All supply lines of an industrial arm arrive at one place at the rear of its base. This part closes the opening there and holds the sockets.

1. Datum: the centre of the opening, 82 mm above the floor. The opening is 252 wide and 76 high, in a machined face of 300 × 124.
2. The face has four M6 threads on a rectangle of 276 × 100.
3. One power socket needs a window of 82 × 35. Its flange is 113 × 43, with holes for M4 screws on 103 × 32. It carries 480 V, and an earth lead runs from it to the base.
4. Four bulkhead fittings (two signal sockets, air, oil drain) have M20 × 1.5 necks and 27 mm hexagons. A spanner must reach each.
5. Every socket body reaches 22 mm back from the outer face of this part.
6. Plugs are pushed and pulled by hand.
7. Sockets are fitted on the bench, before the part goes on.
8. Yearly need: 3,000, indoors.

Five sockets have to share 252 × 76 mm, so I place them first. The power socket goes 60 mm to one side of the centre. The four fittings go on the other side, on a 50 × 40 rectangle centred 65 mm out. Their hexagons measure 31 mm over the corners, which leaves about 9 mm between neighbours for a spanner. Every neck stays inside the opening.

The panel is S235 plate, laser-cut to the face's 300 × 124 with 12 mm corners. I choose 5 mm because the fittings and the power socket screw straight into it, with no loose nuts behind. That gives seven turns of M4 and a little over three of M20 × 1.5, enough for plugs worked by hand. The eight threads are drilled and tapped in a jig. The socket window and the four 6.6 mm fixing holes come from the laser.

The plate is tumbled to take off sharp edges, then powder coated. Plugs keep the powder out of the eight threads. Round each fixing hole the outer face is masked to 12 mm diameter: there the head of the M6 screw bears on bare steel and, through its thread, earths the panel to the base.

The part in build123d (millimetres):

```python
"""Connector panel.

The origin lies on the floor, 747 forward of the machined face and 82 below the centre of the opening.
x points forward into the base, y to the arm's left and z up.
"""

import math
from typing import NamedTuple
from build123d import *

X, Y, Z = Vector(1, 0, 0), Vector(0, 1, 0), Vector(0, 0, 1)
DRAFT = 1.5
LEAD_IN = 0.5
PITCH = {3: 0.5, 4: 0.7, 5: 0.8, 6: 1, 8: 1.25, 10: 1.5, 12: 1.75, 16: 2, 20: 1.5, 24: 3, 13.157: 1.337, 20.955: 1.814}
CLEARANCE = {3: 3.4, 4: 4.5, 5: 5.5, 6: 6.6, 8: 9, 10: 11, 12: 13.5, 16: 17.5}  # ISO 273, medium
COUNTERBORE = {5: 10, 6: 11, 8: 15, 10: 18, 12: 20}
WASHER = {8: (8.4, 13, 1.5), 12: (13, 19, 1.5), 16: (17, 25, 3)}  # hardened: bore, outside, thickness


def corners(wide, high, centre=(0, 0)):
    return [(centre[0] + u * wide / 2, centre[1] + v * high / 2) for u, v in ((1, -1), (1, 1), (-1, 1), (-1, -1))]


def rounded(wide, high, r, centre=(0, 0)):
    """The four corner circles of a rounded rectangle."""
    return [(*p, r) for p in corners(wide - 2 * r, high - 2 * r, centre)]


def at_x(x, spots=((0, 0),)):
    return [Vector(x, y, z) for y, z in spots]


def on(point, out=Z, x_dir=None):
    """The place of a piece whose z points along out."""
    return Location(Plane(point, x_dir or (Y if abs(out.X) > 0.9 else X - out * out.X), out))


def moved(place, point):
    return (place * Pos(point)).position


def aimed(place, way):
    return moved(place, way) - place.position


def tangents(circles, inset=0):
    """The straight stretches of a band laid anticlockwise round circles (u, v, r); a negative r is a hollow."""
    rims = [(Vector(u, v), r - inset) for u, v, r in circles]
    legs = []
    for (a, ra), (b, rb) in zip(rims, rims[1:] + rims[:1]):
        normal = (b - a).normalized().rotate(Axis.Z, -math.degrees(math.acos((ra - rb) / (b - a).length)))
        legs.append((a + normal * ra, b + normal * rb))
    return legs


def outline(circles, inset=0):
    """The sketch inside that band: lines and tangent arcs."""
    legs, edges = tangents(circles, inset), []
    for (start, end), (onward, _) in zip(legs, legs[1:] + legs[:1]):
        edges += [Edge.make_line(start, end), Edge.make_tangent_arc(end, end - start, onward)]
    return Face(Wire(edges))


class Holes(NamedTuple):
    """Like holes: mouths, the way out of them, diameter and depth."""
    spots: list
    out: Vector
    d: float
    depth: float
    kind: str = "drill"  # drill, tap or ream
    blind: bool = False
    point: float = 0.182  # the length of the drill's point, in diameters

    @property
    def drill(self):
        return {"tap": round(self.d - PITCH.get(self.d, 0), 1), "ream": round(self.d - 0.2, 1)}.get(self.kind, self.d)

    @property
    def drilled(self):
        return self.depth + self.blind * {"tap": 3 * PITCH.get(self.d, 0), "ream": 0.6}.get(self.kind, 0)

    @property
    def from_behind(self):
        return self._replace(spots=[p - self.out * self.depth for p in self.spots], out=-self.out)

    def placed(self, place):
        return self._replace(spots=[moved(place, p) for p in self.spots], out=aimed(place, self.out))

    @property
    def threads(self):
        return [{"male": False, "d": self.d, "pitch": PITCH[self.d], "from": p, "to": p - self.out * self.depth} for p in self.spots]


class Seats(NamedTuple):
    """Like bores with a flat floor: the floors' centres, the way out, diameter, depth and the chamfer at the mouth."""
    spots: list
    out: Vector
    d: float
    depth: float
    lead: float = LEAD_IN


class Bolts(NamedTuple):
    """A set of cap screws: spots on the tapped face, the way to the heads, size and the thickness clamped."""
    spots: list
    out: Vector
    d: int
    length: int
    grip: float
    washers: bool = False

    @property
    def under_head(self):
        return self.grip + (WASHER[self.d][2] if self.washers else 0)

    def lifted(self, height):
        return [p + self.out * height for p in self.spots]

    placed = Holes.placed

    def tapped(self, through=0):
        return Holes(self.spots, self.out, self.d, through or math.ceil(self.length - self.under_head + 2 * PITCH[self.d]), "tap", not through)

    def clear(self, top=None, bottom=0):
        return Holes(self.lifted(top or self.grip), self.out, CLEARANCE[self.d], (top or self.grip) - bottom)

    def sunk(self, depth):
        return Seats(self.lifted(self.grip), self.out, COUNTERBORE[self.d], depth, 0)


BASE_REAR = -747
PANEL_Z, PANEL_SIZE, PANEL_T = 82, (300, 124), 5
PANEL_BOLTS = Bolts(at_x(BASE_REAR, corners(276, 100, (0, PANEL_Z))), -X, 6, 16, PANEL_T)
POWER_SOCKET = (60, PANEL_Z)
POWER_WINDOW = (82, 35)
POWER_BOLTS = Bolts(at_x(BASE_REAR - PANEL_T, corners(103, 32, POWER_SOCKET)), -X, 4, 10, 5)
PANEL_PORTS = Holes(at_x(BASE_REAR - PANEL_T, corners(50, 40, (-65, PANEL_Z))), -X, 20, PANEL_T, "tap")  # serial link, tool signals, air, oil drain


def broken(profile):
    """(radius, height) points of a turned profile (diameter, height, chamfer)."""
    points = [Vector(p[0] / 2, p[1]) for p in profile]
    out = []
    for k, (point, given) in enumerate(zip(points, profile)):
        cut = given[2] if len(given) > 2 else 0
        out += [point + (points[(k + way) % len(points)] - point).normalized() * cut for way in (-1, 1)] if cut else [point]
    return [(p.X, p.Y) for p in out]


def spin(sketch, axis, mode):
    radial = on(axis.position, axis.direction).x_axis.direction
    revolve(Plane(axis.position, radial, radial.cross(axis.direction)) * sketch, axis, mode=mode)


def turned(profile, axis=Axis.Z, mode=Mode.ADD):
    """Revolves (diameter, height, chamfer) points."""
    spin(Face(Wire.make_polygon(broken(profile))), axis, mode)


def pad(plane, circles, depth, edge=0, inset=0, mode=Mode.ADD, draft=DRAFT):
    """Extrudes an outline with draft and rounds its far edge."""
    near = plane * outline(circles, inset)
    far = plane.offset(depth) * outline(circles, inset + abs(depth) * math.tan(math.radians(draft)))
    solid = Solid.make_loft([near.outer_wire(), far.outer_wire()], True) if draft else Solid.extrude(near, plane.z_dir * depth)
    if edge:
        solid = solid.fillet(edge, solid.faces().sort_by(Axis(plane.origin, plane.z_dir * depth))[-1].edges())
    add(solid, mode=mode)


def drill(*groups):
    """Cuts holes; a blind one ends in the drill's point, and a reamed one has a lead-in."""
    cutters = []
    for holes in groups:
        mouth = [(holes.d + 2 * LEAD_IN, 0), (holes.d, -LEAD_IN)] if holes.kind == "ream" else [(holes.d, 0)]
        full = holes.drilled if holes.kind == "ream" else holes.depth
        end = [(holes.drill, -full), (holes.drill, -holes.drilled), (0, -holes.drilled - holes.point * holes.drill)] if holes.blind else [(0, -full)]
        with BuildPart() as cutter:
            turned(list(dict.fromkeys([(0, 0), *mouth, (holes.d, -full), *end])))
        cutters += [on(spot, holes.out) * cutter.part for spot in holes.spots]
    add(cutters, mode=Mode.SUBTRACT)


def plate(plane, circles, thick, *holes, windows=(), margin=0):
    with BuildPart() as piece:
        pad(plane, circles, thick, inset=margin, draft=0)
        for window, inset in windows:
            pad(plane, window, thick, inset=inset, mode=Mode.SUBTRACT, draft=0)
        if holes:
            drill(*holes)
    return piece.part


result = plate(Plane.YZ.offset(BASE_REAR), rounded(*PANEL_SIZE, 12, (0, PANEL_Z)), -PANEL_T, PANEL_BOLTS.clear(), POWER_BOLTS.tapped(PANEL_T), PANEL_PORTS, windows=[(rounded(*POWER_WINDOW, 4, POWER_SOCKET), 0)])
```
